Six a year of these: the outer skin of a walking robot's foot. It has to grip a dry lab floor with the shin leaning up to 31° in any direction, under about 10 N.

Origin at the foot's centre, z up the shin. The skin is bonded over a stiff dome, a half ball of 18.75 mm radius with a straight wall up to z = 2.3. Inside the dome is a fixed core with a rim of 17 mm radius, its top at z = 1.1 when the foot is loaded, and a neck of 15.25 mm radius above that. When the leg lifts, dome and skin must drop 1.2 mm and then hang from that rim. The skin does the catching, and it goes on last, with the core already inside.

A metal tab lies at z = 5 and must stay clear under load. The foot may be up to 44 mm across.

Grip and the last-on assembly both point to rubber: the part has to stretch over the dome and then close behind the core's rim. Natural rubber does both.

Outside it is a half ball of 20 mm radius, so it meets the floor in the same way at any lean. The wall is 1.2 mm, since the dome behind gives the stiffness. The inside leaves 0.05 mm for adhesive.

At the top an inward lip lies on the dome's edge, from z = 2.3 to 3.5, with an opening of 16 mm radius. That overlaps the core's rim by 1 mm and clears its neck by 0.75 mm. The lip's underside is 1.2 mm above the rim under load, which is the drop asked for, and its top stays 1.5 mm below the tab. Fitting stretches the lip by 18.75 / 16, or 17%.

It is pressed in a small two-part mould that parts at the rim; the lip is stripped off the mould's core by stretching.

The model, in CadQuery:

```python
"""Foot cap."""

import math

import cadquery as cq

FOOT_R = 20
SKIRT = 5  # the foot reaches this far above the ball's centre
HEADROOM = 1.5  # from the cap's top to the tab, under load
CAP_WALL = 1.2
CAP_TOP = SKIRT - HEADROOM
LINER_TOP = CAP_TOP - CAP_WALL  # the cap's lip lies on it
LIP_R = 16


def dome(radius, top):
    """A half ball about the origin, with a straight skirt up to top."""
    mid = radius * math.sqrt(0.5)
    return (
        cq.Workplane("XZ")
        .moveTo(0, -radius)
        .lineTo(0, top)
        .lineTo(radius, top)
        .lineTo(radius, 0)
        .threePointArc((mid, -mid), (0, -radius))
        .close()
        .revolve(360, (0, 0), (0, 1))
    )


def cap_outside():
    return dome(FOOT_R, CAP_TOP)


def cap_inside():
    ball = dome(FOOT_R - CAP_WALL, LINER_TOP)
    return ball.union(cq.Workplane("XY").circle(LIP_R).extrude(SKIRT))


result = cap_outside().cut(cap_inside())
```
